- Front end of a servo motor. It carries the motor on a gearbox and holds the front bearing and shaft seal. 5,000 a year.
- Datum: gearbox face, z = 0, positive into the motor.
- Gearbox: 130 mm square face, 70 H7 bore, four M8 threads on a 145 mm circle at 45°, oil inside. The motor must jack off it.
- Seal: 25 × 45 × 7, z = −5.5 to 1.5.
- Bearing sleeve: steel, 66.09 mm outside, z = 4.5 to 21.45. Its bearing ends at z = 22 and is clamped by a plate with four M4 screws on a 74 mm circle at 45°.
- A circlip, 40 mm across when opened, must pass from the front to the bearing.
- Motor body: end at z = 15, bore 120 H7, M5 threads at (−33.5, 59.5) and every 90° from there.
- Loads: 40 N m, and 14 kg overhung. Up to 120 °C.

The part joins four round interfaces on one axis, so it is die-cast in A380 and turned from both sides, the second time gripped on the finished pilot.

- The 70 h7 pilot is 10.5 mm long and carries an O-ring groove against the oil. A 9 mm spigot, 120 js6 with its own O-ring, centres the motor body.
- The hub is bored 66 mm, so the sleeve sits with 0.09 mm of grip. Its face lies at z = 21.75, so the bearing stands 0.25 mm proud and the plate clamps it.
- A 41 mm throat lets the circlip through.
- Two mounting holes are 9 mm. The other two are tapped M10 for jacking screws, and M8 bolts still pass.
- Pockets 8.5 mm deep sink the M5 heads and washers below the gearbox face and leave 6.5 mm of metal under them.
- The thick rim is cored out from behind for casting, and eight ribs tie hub to rim.

The part in build123d (millimetres):

```python
"""Front flange."""

import functools
import math
from build123d import *

FRAME = 130
BAND = 78
LOBE_R = 5.5
VALLEY_R = 5
LOBE_X, LOBE_Y = BAND / 2 - LOBE_R, FRAME / 2 - LOBE_R  # the middle of a lobe; on the +y side a tie screw stands in the lobe at -x, and so every 90 degrees from there
QUARTERS = (0, 90, 180, 270)
CAST_STOCK = 0.6  # left on die castings where they are machined
CORE_DRAFT = 2
ROOT_R = 0.8  # at the foot of cast bosses and pockets
LOBE_WALL, LOBE_LEDGE, LOBE_CORE_R, LOBE_CORE_ANGLE = 2.2, 0.9, 1.5, 67  # round the cored pockets in the lobes
PIN_CORE_D = 4.4  # cored holes in the thick places beside the lobes
SEAM = 0.3  # broken edges, where two housings meet and where a hand meets them
LEAD_IN = 0.5
CLEARANCE_HOLE = {3: 3.4, 4: 4.5, 5: 5.5, 6: 6.6}
PITCH = {3: 0.5, 4: 0.7, 5: 0.8, 6: 1, 10: 1.5}
FLANGE_T = 14
FLANGE_FLAT = 70  # the straight part of each side
FLANGE_DRAFT = 1.2
PAD_DRAFT = 10
HOUSING_AT = 15
MOUNT_PCD, MOUNT_HOLE, MOUNT_EAR_R = 145, 9, 9.5
JACK_SCREW = 10  # two opposite holes are tapped, to jack the motor off its gearbox; the M8 bolts pass
PILOT_D, PILOT_L = 70, 10.5
PILOT_RING = 66
PILOT_GROOVE_W = 3.2
PILOT_RING_AT = -6
GROOVE_BREAK = 0.2  # on both edges of the pilot's groove
RECESS_D, RECESS_AT = 58, -8.5
SEAL_OD = 45
SEAL_AT = 1.5
POCKET_W, POCKET_DEPTH = 10.5, 8.5  # for the heads of the front tie screws
TIE_SCREW = 5
FLANGE_FLOOR, FLANGE_THROAT_D, FLANGE_HUB_D, FLANGE_RIB = 4, 41, 74, 3
PILOT_CORE_R, PILOT_CORE_W, PILOT_CORE_SPAN, PILOT_CORE_AT = 27.5, 4.4, 30, -4.5
EAR_CORE_R, EAR_CORE_W, EAR_CORE_SPAN = 62.4, 3, (38, 12)  # from an angle, through an angle
EAR_PIN = (42, 57.5)  # a cored hole in the back of each ear, on both sides
SPIGOT_L, SPIGOT_WALL = 9, 3  # the spigot is js6 in the motor body's H7 bore, and the tie screws draw it home
GROOVE_W = 2.65
GROOVE_DEPTH = 1.6
FRONT_BEARING, FRONT_BEARING_AT = (30, 62, 16, 40.3, 9.5), 6
RETAINER_AT = FRONT_BEARING_AT + FRONT_BEARING[2]
NIP = 0.25  # the outer ring stands so far proud of the hub, so that the retainer clamps it
HUB_FACE_AT = RETAINER_AT - NIP
FRONT_SLEEVE = (66, 55, 1.5)
FRONT_SLEEVE_AT = FRONT_BEARING_AT - FRONT_SLEEVE[2]
RETAINER_PCD = 74
RETAINER_BOSS_D = 8
BUTTON_SCREW = 4
BUTTON_THREAD_L = 11
FRONT_REGISTER = 120
FLUTE_X = 28.7
ON_BASE = (Align.CENTER, Align.CENTER, Align.MIN)
UNDER_TOP = (Align.CENTER, Align.CENTER, Align.MAX)


def slope(degrees):
    return math.tan(math.radians(degrees))


def polar(radius, degrees):
    return radius * math.cos(math.radians(degrees)), radius * math.sin(math.radians(degrees))


def turned(point, degrees):
    """A point (x, y), turned about the axis."""
    return polar(math.hypot(*point), math.degrees(math.atan2(point[1], point[0])) + degrees)


TIE_POINTS = [turned((-LOBE_X, LOBE_Y), a) for a in QUARTERS]
MOUNT_POINTS = [polar(MOUNT_PCD / 2, 45 + a) for a in QUARTERS]
JACK_POINTS, PLAIN_POINTS = MOUNT_POINTS[::2], MOUNT_POINTS[1::2]
MOUNT_HOLES = [(MOUNT_HOLE, PLAIN_POINTS), (JACK_SCREW, JACK_POINTS)]
RETAINER_POINTS = [polar(RETAINER_PCD / 2, 45 + a) for a in QUARTERS]


def half_section(points, rounds=(), radius=0):
    """The face for a revolve about z, from (radius, z) corners; those numbered in rounds are filleted."""
    with BuildSketch() as face:
        Polygon(*points, align=None)
        if rounds:
            fillet([v for v in face.vertices() if any(math.dist((v.X, v.Y), points[k]) < 1e-6 for k in rounds)], radius)
    return Plane.XZ * face.sketch


def ring_section(bore, outside, z0, z1):
    return half_section([(bore / 2, z0), (outside / 2, z0), (outside / 2, z1), (bore / 2, z1)])


def tap_drill_depth(size, thread_l):
    return thread_l + 3 * PITCH[size]


def tapped_hole(size, thread_l):
    """A blind tapped hole that runs down from z = 0, with the tap drill's run-on and point."""
    core, depth = (size - PITCH[size]) / 2, tap_drill_depth(size, thread_l)
    with BuildPart() as hole:
        revolve(half_section([(0, 1), (size / 2, 1), (size / 2, -thread_l), (core, -thread_l), (core, -depth), (0, -depth - core * slope(20))]), Axis.Z)
    return hole.part


def cored_lead(size):
    """The tapered hole that a casting has where the tap drill goes; it runs down from z = 0."""
    with BuildPart() as lead:
        Cone(0.27 * size, 0.35 * size, 2.5 * size, align=UNDER_TOP)
    return lead.part


@functools.cache
def frame_outline():
    with BuildSketch() as outline:
        Rectangle(FRAME + 2, BAND / 2, rotation=45)
        Rectangle(FRAME + 2, BAND / 2, rotation=-45)
        Circle(FRAME / 2, mode=Mode.INTERSECT)
        RectangleRounded(FRAME, BAND, LOBE_R)
        RectangleRounded(BAND, FRAME, LOBE_R)
        fillet([v for v in outline.vertices() if abs(math.hypot(v.X, v.Y) - FRAME / 2) < 1e-3], VALLEY_R)
    return outline.sketch


@functools.cache
def flange_outline():
    """Four flats, and from their ends tangents to an ear round each mounting hole."""
    ear, flat_end = Vector(MOUNT_POINTS[0]), Vector(FLANGE_FLAT / 2, FRAME / 2)
    way = flat_end - ear
    touch = ear + Vector(polar(MOUNT_EAR_R, math.degrees(math.atan2(way.Y, way.X) - math.acos(MOUNT_EAR_R / way.length))))
    corner = [(flat_end.Y, flat_end.X), (touch.Y, touch.X), (touch.X, touch.Y), (flat_end.X, flat_end.Y)]
    with BuildSketch() as outline:
        Polygon(*[turned(p, a) for a in QUARTERS for p in corner], align=None)
        with Locations(*MOUNT_POINTS):
            Circle(MOUNT_EAR_R)
    return outline.sketch


def pocket_outline(grow=0):
    """Round a front tie screw's head, open to the rim."""
    with BuildSketch() as outline:
        with Locations((-LOBE_X, LOBE_Y + POCKET_W / 2)):
            SlotCenterToCenter(POCKET_W, POCKET_W + 2 * grow, rotation=90)
    return outline.sketch


def lobe_cores(register, mouth, floor):
    """Wedges that core out a casting on both sides of one flat, where the stator housing's end covers it."""
    y, (along_x, along_y), ledge = FRAME / 2 - LOBE_WALL, polar(1, LOBE_CORE_ANGLE), register / 2 + LOBE_LEDGE
    with BuildPart() as wedges:
        with BuildSketch(Plane.XY.offset(mouth)):
            for side, x in ((1, BAND / 2 - LOBE_WALL), (-1, FLUTE_X - LOBE_WALL)):
                corners = [(side * x, y), (side * (ledge - y * along_y) / along_x, y), (side * x, (ledge - x * along_x) / along_y)]
                Polygon(*corners[::side], align=None)
        extrude(amount=floor - mouth, taper=CORE_DRAFT)
        fillet(wedges.edges().filter_by(Plane.XY, reverse=True), LOBE_CORE_R)
        fillet(wedges.edges().group_by(Axis.Z)[-1 if floor > mouth else 0], ROOT_R)
    return wedges.part


def pin_cores(*points):
    with BuildSketch() as pins:
        with PolarLocations(0, 4), Locations(*points):
            Circle(PIN_CORE_D / 2)
    return pins.sketch


def spigot_profile(register, seat, end, play=0):
    """(radius, z) of a spigot's outside, from its chamfered end to its seat."""
    r, way = (register - play) / 2, math.copysign(1, seat - end)
    return [(r - LEAD_IN, end), (r, end + way * LEAD_IN), (r, seat)]


def groove_span(seat, way):
    """From and to, along z, of the O-ring's groove in a spigot that stands on seat and points along way."""
    return sorted((seat + way * 1.2, seat + way * (1.2 + GROOVE_W)))


FLANGE_FRONT = [(RECESS_D / 2, -PILOT_L), (PILOT_D / 2 - 0.6, -PILOT_L), (PILOT_D / 2, -PILOT_L + 1.2), (PILOT_D / 2, 0), (MOUNT_PCD / 2 + MOUNT_EAR_R + 1, 0)]
FLANGE_SEAL_BORE = [(RECESS_D / 2 + SEAM, -PILOT_L), (RECESS_D / 2, -PILOT_L + SEAM), (RECESS_D / 2, RECESS_AT), (SEAL_OD / 2 + 0.8, RECESS_AT), (SEAL_OD / 2, RECESS_AT + 1.5), (SEAL_OD / 2, SEAL_AT), (FLANGE_THROAT_D / 2, SEAL_AT)]
FLANGE_BEARING_BORE = [(FRONT_SLEEVE[0] / 2 + LEAD_IN, HUB_FACE_AT), (FRONT_SLEEVE[0] / 2, HUB_FACE_AT - LEAD_IN), (FRONT_SLEEVE[0] / 2, FRONT_SLEEVE_AT), (FLANGE_THROAT_D / 2, FRONT_SLEEVE_AT)]
FLANGE_BACK = [(FRONT_REGISTER / 2 - SPIGOT_WALL - 1, HOUSING_AT + SPIGOT_L), *spigot_profile(FRONT_REGISTER, HOUSING_AT, HOUSING_AT + SPIGOT_L), (FLANGE_FRONT[-1][0], HOUSING_AT)]
PILOT_GROOVE = (PILOT_RING_AT - PILOT_GROOVE_W / 2, PILOT_RING_AT + PILOT_GROOVE_W / 2)


@functools.cache
def front_flange_casting():
    s, lean = CAST_STOCK, slope(CORE_DRAFT)
    nose, top, spigot_top = -PILOT_L - s, HUB_FACE_AT + s, HOUSING_AT + SPIGOT_L + s
    room_r, hub_r, bore_r = FRONT_REGISTER / 2 - SPIGOT_WALL, FLANGE_HUB_D / 2, FRONT_SLEEVE[0] / 2 - s
    with BuildPart() as casting:
        extrude(Plane.XY.offset(FLANGE_T) * flange_outline(), -FLANGE_T - s, taper=FLANGE_DRAFT)
        extrude(Plane.XY.offset(FLANGE_T) * frame_outline(), HOUSING_AT + s - FLANGE_T, taper=PAD_DRAFT)
        revolve(half_section([(0, nose), (PILOT_D / 2 + s, nose), (PILOT_D / 2 + s + PILOT_L * lean, -s), (0, -s)]), Axis.Z)
        revolve(half_section([(0, FLANGE_T), (FRONT_REGISTER / 2 + s + SPIGOT_L * lean, FLANGE_T), (FRONT_REGISTER / 2 + s, spigot_top), (0, spigot_top)]), Axis.Z)
        revolve(half_section([(0, FLANGE_FLOOR), (room_r - (spigot_top - FLANGE_FLOOR) * lean, FLANGE_FLOOR), (room_r, spigot_top), (0, spigot_top)], [1], 1), Axis.Z, mode=Mode.SUBTRACT)
        revolve(half_section([(0, 1), (hub_r + 4, 1), (hub_r + 4, FLANGE_FLOOR), (hub_r + (top - FLANGE_FLOOR) * lean, FLANGE_FLOOR), (hub_r, top), (0, top)], [3], 2), Axis.Z)
        with BuildSketch(Plane.XY.offset(1)):
            with Locations(*RETAINER_POINTS):
                Circle(RETAINER_BOSS_D / 2 + top * lean)
        extrude(amount=top - 1, taper=CORE_DRAFT)
        with BuildSketch(Plane.XY.offset(1)):
            with PolarLocations((room_r + hub_r) / 2, 8):
                Rectangle(room_r - hub_r + 4, FLANGE_RIB + 1)
        extrude(amount=FLANGE_T - 2, taper=CORE_DRAFT)
        core = [(0, nose), (RECESS_D / 2 - s, nose), (RECESS_D / 2 - s - 0.2, RECESS_AT - s), (SEAL_OD / 2 - s, RECESS_AT - s), (SEAL_OD / 2 - s - 0.4, SEAL_AT - s), (FLANGE_THROAT_D / 2 - s - 0.2, SEAL_AT - s)]
        core += [(FLANGE_THROAT_D / 2 - s, FRONT_SLEEVE_AT + s), (bore_r - 0.6, FRONT_SLEEVE_AT + s), (bore_r, top), (0, top)]
        revolve(half_section(core, [2, 4, 7], 1), Axis.Z, mode=Mode.SUBTRACT)
        with Locations(*[(x, y, -s) for x, y in MOUNT_POINTS]):
            Cone(MOUNT_HOLE / 2 - 0.6, MOUNT_HOLE / 2 - 1.3, FLANGE_T + s, align=ON_BASE, mode=Mode.SUBTRACT)
        with PolarLocations(0, 4):  # the rim is cored out from behind
            add(lobe_cores(FRONT_REGISTER, HOUSING_AT + s, FLANGE_FLOOR), mode=Mode.SUBTRACT)
        with BuildSketch(Plane.XY.offset(HOUSING_AT + s)):
            add(pin_cores(EAR_PIN, EAR_PIN[::-1]))
            with PolarLocations(0, 4):
                SlotArc(CenterArc((0, 0), EAR_CORE_R, *EAR_CORE_SPAN, mode=Mode.PRIVATE), EAR_CORE_W)
        extrude(amount=FLANGE_FLOOR - HOUSING_AT - s, taper=CORE_DRAFT, mode=Mode.SUBTRACT)
        with BuildSketch(Plane.XY.offset(-s)):
            with PolarLocations(0, 4):
                add(pocket_outline(-s))
        extrude(amount=POCKET_DEPTH, taper=CORE_DRAFT, mode=Mode.SUBTRACT)
        with BuildSketch(Plane.XY.offset(FRONT_SLEEVE_AT + s)):  # behind the pilot
            with PolarLocations(0, 8):
                SlotArc(CenterArc((0, 0), PILOT_CORE_R, -PILOT_CORE_SPAN / 2, PILOT_CORE_SPAN, mode=Mode.PRIVATE), PILOT_CORE_W)
        extrude(amount=PILOT_CORE_AT - FRONT_SLEEVE_AT - s, taper=CORE_DRAFT, mode=Mode.SUBTRACT)
        fillet(casting.edges(Select.LAST).group_by(Axis.Z)[0], ROOT_R)
        with Locations(*[(x, y, top) for x, y in RETAINER_POINTS]):
            add(cored_lead(BUTTON_SCREW), mode=Mode.SUBTRACT)
    return casting.part


# The mill also breaks the edges of the rim, the pad and the screws' pockets by SEAM, which is left undrawn
with BuildPart() as flange:
    add(front_flange_casting())
    hub_face = [(FLANGE_BACK[0][0], HUB_FACE_AT)]
    revolve(half_section(FLANGE_FRONT[1:] + FLANGE_BACK[::-1] + hub_face + FLANGE_BEARING_BORE + FLANGE_SEAL_BORE[::-1]), Axis.Z, mode=Mode.INTERSECT)
    revolve(ring_section(PILOT_RING, PILOT_D + 2, *PILOT_GROOVE), Axis.Z, mode=Mode.SUBTRACT)
    chamfer(flange.edges(Select.LAST).filter_by(GeomType.CIRCLE).group_by(SortBy.RADIUS)[-1], GROOVE_BREAK)
    revolve(ring_section(FRONT_REGISTER - 2 * GROOVE_DEPTH, FRONT_REGISTER + 2, *groove_span(HOUSING_AT, 1)), Axis.Z, mode=Mode.SUBTRACT)
    for a in QUARTERS:
        extrude(Rot(Z=a) * pocket_outline(), POCKET_DEPTH, mode=Mode.SUBTRACT)
    for d, points in MOUNT_HOLES:  # countersunk on the mounting face, and broken behind
        with Locations(*points):
            Cylinder(d / 2, HOUSING_AT, align=ON_BASE, mode=Mode.SUBTRACT)
            Cone(d / 2 + LEAD_IN, d / 2, LEAD_IN, align=ON_BASE, mode=Mode.SUBTRACT)
            with Locations((0, 0, FLANGE_T)):
                Cone(d / 2, d / 2 + SEAM, SEAM, align=UNDER_TOP, mode=Mode.SUBTRACT)
    with Locations(*TIE_POINTS):
        Cylinder(CLEARANCE_HOLE[TIE_SCREW] / 2, HOUSING_AT, align=ON_BASE, mode=Mode.SUBTRACT)
    with Locations(*[(x, y, HUB_FACE_AT) for x, y in RETAINER_POINTS]):
        add(tapped_hole(BUTTON_SCREW, BUTTON_THREAD_L), mode=Mode.SUBTRACT)

result = flange.part
```
